The brush holder of a welding turntable is live at 300 A. It needs a base that fixes it to the metal gear housing and keeps the two apart.

Datum is the spindle axis, with y toward the holder.
- Housing: flat top, two M8 threads at x ±40.7, y 40.7 mm, ending at y 72.
- Gearmotor: metal, bolted to the housing's end and running on below the holder. Its flange nearest the M5 threads ends at y 96 and lies 15 mm below the housing's top there.
- Live collector: 82 mm across, turning on the axis.
- Holder: 58 mm wide, from y 44 to y 113, with M5 threads in its underside at x ±20, y 103. Its brush channel is open below, so your part closes it.
- Cable lugs lie against the holder's back and must not rest on your part.

Allow for a 50 N tug on the cable at y 120. Metal dust is present, and the holder's top must stay low. 600 off each year.

This base has to be an insulator, a bracket and the floor of the brush channel. Phenolic laminate of 6 mm does all three, routed from sheet in one outline.

A round cut-out of 43 mm radius clears the turning collector by 2 mm. Ears beside it, 102 mm across, take the two M8 screws. From there the plate tapers to the holder's 58 mm and stops at y 112, 1 mm short of the holder's back, so the lugs touch only the holder.

The M5 screws come from below at y 103, well beyond the housing's edge at 72. Their live heads and washers reach 6 mm down, which leaves 15 − 6 = 9 mm of air above the gearmotor.

A 50 N tug gives 50 × 79 = 4 N m at the M8 screws. Beside the cut-out and the holes about 56 mm of width remain, which means 12 MPa. All corners have 4 mm radii.

CAD program (build123d, mm):

```python
"""Brush plate."""

from functools import cache
from math import cos, radians, sin
from build123d import *

FACE_PCD = 115
COLLECTOR_D = 82
HOLDER_W = 58
HOLDER_TO = 113
HOLDER_SCREWS = [(-20, 103), (20, 103)]
INSULATOR_T, INSULATOR_W, INSULATOR_EARS, INSULATOR_R = 6, 102, (30, 52), COLLECTOR_D / 2 + 2
INSULATOR_TO = HOLDER_TO - 1  # the lugs lie on the holder alone
CLEAR = {2.5: 2.9, 3: 3.4, 4: 4.5, 5: 5.5, 6: 6.6, 8: 9, 10: 11}
CUT = Mode.SUBTRACT


def polar(radius, angle):
    return radius * cos(radians(angle)), radius * sin(radians(angle))


def circle_of(pcd, count, start=0):
    return [polar(pcd / 2, start + 360 * k / count) for k in range(count)]


FACE_HOLES = circle_of(FACE_PCD, 4, 45)
INSULATOR_HOLES = BRACKET_SCREWS = FACE_HOLES[:2]


def insulator_outline():
    with BuildSketch() as plate:
        Polygon(*[(way * x / 2, y) for way in (1, -1) for x, y in [*((INSULATOR_W, y) for y in INSULATOR_EARS), (HOLDER_W, INSULATOR_TO)][::way]], align=None)
        Circle(INSULATOR_R, mode=CUT)
        fillet(plate.vertices(), 4)
    return plate.sketch


@cache
def make_brush_plate():
    with BuildPart() as plate:
        extrude(insulator_outline(), INSULATOR_T, (0, 0, 1))
        with Locations(INSULATOR_HOLES):
            Hole(CLEAR[8] / 2)
        with Locations(HOLDER_SCREWS):
            Hole(CLEAR[5] / 2)
    return plate.part


result = make_brush_plate()
```
